Sits between a motor's front bearing and its holding brake. It must clamp the bearing's outer ring endwise and put the brake true to the shaft.
- Datum: the face of the aluminium bearing hub.
- Bearing: 90 mm outer ring in a 90 mm bore, its face 2 mm below the datum. Its seal lies within 74 mm diameter and mustn't be touched. Behind the outer ring lies a shim, picked from 0.1 to 0.35 mm at assembly to set the ring's depth.
- Brake: 138 mm across. Its mounting face must lie 4 mm above the datum, or its 0.3 mm working gap is lost. It has a locating recess 84 across and 2 deep.
- A turning hub, 52 mm across, passes through the middle.
- Four M6 screws on a 116 mm circle run from the hub into the brake.
- Brake torque: 80 Nm.
- 4,000 a year.

The two jobs share one axis, so I make one turned ring with a pilot on each side. The front pilot is 89.95 mm across and 2 mm long; it enters the hub's bore and presses on the bearing. The pilot is only as long as the bearing lies deep, so the grip comes from the shim: it must be picked so that the pilot nips the outer ring just as the flange seats on the hub. Too thin a shim leaves the ring loose, too thick a one holds the flange off. The rear one is 83.95 mm across and centres the brake. It is 1.7 mm long, so it can't bottom in the 2 mm recess.

Between them is a flange 4 mm thick and 130 mm across. It sets the brake's distance, so the working gap follows from turned faces and needs no adjusting. The 76 mm bore clears the seal and the turning hub but still bears on the outer ring.

Four 6.6 mm holes let the brake's screws through, so the ring needs no screws of its own. Each screw takes 80 / (4 x 0.058) = 345 N.

Free-cutting steel from hollow bar is stiff enough and machines quickly.

CAD program (CadQuery, mm):

```python
"""Bearing retainer. Clamps the locating bearing's outer ring and centres the brake, so that the brake's gap needs no setting.
z = 0 is the front pilot's end, on the bearing; the hub's face (the datum) is at z = 2, and z points toward the brake."""

import math
import cadquery as cq

CLEAR = {3: 3.4, 4: 4.5, 5: 5.5, 6: 6.6, 8: 9, 10: 11}
FRONT_BEARING = (40, 90, 23)
RETAINER_D, RETAINER_BORE, RETAINER_T, RETAINER_PILOT, PILOT_PLAY = 130, 76, 4, 2, 0.05
BRAKE_SCREW_R = 58
BRAKE_PILOT_D = 84


def polar(r, angle):
    return r * math.cos(math.radians(angle)), r * math.sin(math.radians(angle))


BRAKE_SCREWS = [polar(BRAKE_SCREW_R, 45 + 90 * k) for k in range(4)]
RETAINER_L = 2 * RETAINER_PILOT + RETAINER_T - 0.3
RETAINER_FRONT = [((FRONT_BEARING[1] - PILOT_PLAY) / 2 - 0.4, 0), ((FRONT_BEARING[1] - PILOT_PLAY) / 2, 0.4), ((FRONT_BEARING[1] - PILOT_PLAY) / 2, RETAINER_PILOT),
                  (RETAINER_D / 2 - 0.4, RETAINER_PILOT), (RETAINER_D / 2, RETAINER_PILOT + 0.4)]
RETAINER_REAR = [((BRAKE_PILOT_D - PILOT_PLAY) / 2 - 0.4, RETAINER_L), ((BRAKE_PILOT_D - PILOT_PLAY) / 2, RETAINER_L - 0.4), ((BRAKE_PILOT_D - PILOT_PLAY) / 2, RETAINER_PILOT + RETAINER_T),
                 (RETAINER_D / 2 - 0.4, RETAINER_PILOT + RETAINER_T), (RETAINER_D / 2, RETAINER_PILOT + RETAINER_T - 0.4)]

retainer = (
    cq.Workplane("XZ")
    .polyline([(RETAINER_BORE / 2, 0), *RETAINER_FRONT, *RETAINER_REAR[::-1], (RETAINER_BORE / 2, RETAINER_L)])
    .close()
    .revolve(360, (0, 0, 0), (0, 1, 0))
    .copyWorkplane(cq.Workplane("XY"))
    .pushPoints(BRAKE_SCREWS)
    .circle(CLEAR[6] / 2)
    .cutBlind(RETAINER_L)
)

result = retainer
```
